- Job: carries one drive wheel's gearmotor on a sprung parallelogram in a warehouse robot.
- Datum: axle centre on the gearbox's mounting face; x rearward, y up, z outward.
- Gearbox: 64 mm pilot pointing outward; flange 86 mm across and 4 mm thick behind the face; eight M4 screws on a 79 mm circle, the first at 22.5°.
- Pivot sleeves arrive from inboard, their shoulders on the plane z = -8. Lower: x 62, y -19, 14 mm pilot, M10 screw. Upper: x 62, y 37, 12 mm pilot, M8 screw.
- A fixed vertical post, 10 mm thick, stands at x -80, z 3. Its 22 mm coil spring presses down at y = 10 with 173 N, or 218 N at full bump. Stops on the post have their faces at y = ±15; travel is 5 mm each way.
- The wheel rim starts at z = 18.
- Peak traction: 253 N at the floor, 75 mm below the axle.
- 1,000 a year.

The gearbox pilot and both pivot seats must agree, or the wheel runs out of line. All three open toward the inner face, so I mill the carrier from aluminium plate and bore them in one set-up.

The plate is 22 mm thick, from z = -8 to 14, which leaves 4 mm to the rim. An 88 mm pocket, 8 mm deep, takes the gearbox flange down to its mounting face. The 14 mm floor holds the pilot bore and the M4 threads, and a 5 mm wall stands round the pocket.

Traction puts 253 x 112 / 56 = 506 N on the lower pivot, which has the larger screw.

A tail 20 mm high reaches forward to the spring and leaves 5 mm to each stop. At its root, 218 N x 31 mm on a 22 x 20 mm section gives under 5 MPa, so the spring's seat sets its width. The post hole is 12.5 mm, because the carrier swings slightly as it rises. Radii of 10 mm blend the arms into the round body.

The part in CadQuery (millimetres):

```python
"""Left wheel carrier. Here z = 0 is its inner face; the gearbox's mounting face, the brief's datum, is at z = 8."""

import math
import cadquery as cq

AXLE_Z = 75
CARRIER_T = 22
CARRIER_R = 49
CARRIER_POCKET = (88, 8)
LINK_L = 60
PILLAR_Y = 122
BEAM_Z = 56
LINK_Z = 112
CARRIER_PIN_Y = PILLAR_Y - LINK_L
SWING_PILOT_D = 14
SPRING_Y = -80
TAIL_H = 20
FLANGE_PILOT = 64
FLANGE_PCD = 79
PILOT_D = 12
PILOT_DEPTH = 6
LEAD_IN = 0.5


def bored(d, depth, where):
    """A seat with a lead-in chamfer at its mouth."""
    r = d / 2
    return (
        cq.Workplane("XZ", origin=where)
        .polyline([(0, 0), (r + LEAD_IN, 0), (r, LEAD_IN), (r, depth), (0, depth)])
        .close()
        .revolve(360, (0, 0, 0), (0, 1, 0))
    )


def pivot_seat(pilot, m, depth, where):
    """A seat for a pivot sleeve's pilot, and the thread for its screw."""
    thread = cq.Workplane("XY", origin=where).circle(m / 2).extrude(depth)
    return bored(pilot, PILOT_DEPTH, where).union(thread)


CARRIER_PINS = [(CARRIER_PIN_Y, z - AXLE_Z) for z in (BEAM_Z, LINK_Z)]

(pin_x, low), (_, high) = CARRIER_PINS
pocket, floor = CARRIER_POCKET
bottom = low - 16

tail = (
    cq.Workplane("XY")
    .box(14 - SPRING_Y, TAIL_H, CARRIER_T, centered=(False, True, False))
    .translate((SPRING_Y - 14, 0, 0))
    .edges("|Z and <X")
    .fillet(3)
)

part = (
    cq.Workplane("XY")
    .moveTo(0, CARRIER_R)
    .lineTo(pin_x + 15, CARRIER_R)
    .lineTo(pin_x + 15, bottom)
    .lineTo(math.sqrt(CARRIER_R**2 - bottom**2), bottom)
    .threePointArc((-CARRIER_R, 0), (0, CARRIER_R))
    .close()
    .extrude(CARRIER_T)
    .edges("|Z and >X")
    .fillet(12)
    .union(tail)
)
part = (
    part.edges("|Z")
    .filter(
        lambda e: abs(math.hypot(e.Center().x, e.Center().y) - CARRIER_R) < 0.01
        and 1 < abs(e.Center().y) < CARRIER_R - 1
    )
    .fillet(10)
)

flange_holes = (
    cq.Workplane("XY", origin=(0, 0, floor))
    .polarArray(FLANGE_PCD / 2, 22.5, 360, 8)
    .circle(4 / 2)
    .extrude(CARRIER_T - floor)
)
spring_hole = (
    cq.Workplane("XZ", origin=(SPRING_Y, 0, CARRIER_T / 2))
    .circle(12.5 / 2)
    .extrude(TAIL_H / 2, both=True)
)

result = (
    part.cut(cq.Workplane("XY").circle(pocket / 2).extrude(floor))
    .cut(bored(FLANGE_PILOT, CARRIER_T - floor, (0, 0, floor)))
    .cut(flange_holes)
    .cut(pivot_seat(SWING_PILOT_D, 10, CARRIER_T, (pin_x, low, 0)))
    .cut(pivot_seat(PILOT_D, 8, CARRIER_T, (pin_x, high, 0)))
    .cut(spring_hole)
)
```
